Thumb and finger set a pipettor's dose with this knob, 20 µL to the turn and readable to 1 µL on a counter, against a friction of up to 50 N mm. It sits on the end of an upright stainless shaft of 8.97 mm diameter, must turn it without slip, and has to stay clear of the instrument's cover, whose highest point under the knob lies 17 mm below the shaft's end. Expect bare or gloved hands, frequent wiping with 70% ethanol, and 300 knobs a year.

Fine setting calls for a rim that moves far enough per microlitre. At 24 mm diameter, 1 µL is π x 24 / 20 = 3.8 mm of rim. The friction then asks for only 50 / 24 = 2.1 N at the thumb and at the finger, so the side is left smooth and is easy to wipe.

The knob is 18 mm high, with a 1.2 mm radius round the top edge. Its reamed 9 mm bore is 12 mm deep and closed above, so the shaft's end does not show. With 11.5 mm of shaft inside, the underside stands 5.5 mm above the cover.

An M3 set screw from the side, halfway up the bore, clamps it to the shaft. The 7.5 mm wall hides the screw below the surface.

It is turned from 6061 and anodised black, which withstands the ethanol. At 300 a year a moulding tool would not pay.

The part in CadQuery (millimetres):

```python
"""Volume knob."""

import cadquery as cq

DECK_Z = 131
DECK_T = 8
DECK_TOP = DECK_Z + DECK_T
STEM_Z, STEM_D, STEM_L, KNOB_Z, KNOB_D, KNOB_H = DECK_TOP + 1, 9, 51, 179.5, 24, 18

bore_depth = STEM_Z + STEM_L - KNOB_Z + 0.5

knob = (
    cq.Workplane("XY")
    .circle(KNOB_D / 2)
    .extrude(KNOB_H)
    .faces("<Z")
    .chamfer(0.5)
    .faces(">Z")
    .fillet(1.2)
)

stem_bore = (
    cq.Workplane("XY")
    .circle(STEM_D / 2)
    .extrude(bore_depth)
    .union(cq.Workplane("XY").circle((STEM_D - 0.2) / 2).extrude(bore_depth + 0.6))
)

screw_hole = (
    cq.Workplane("XZ", origin=(0, KNOB_D / 2, 6))
    .circle(3 / 2)
    .extrude(KNOB_D / 2)
)

result = knob.cut(stem_bore).cut(screw_hole)
```
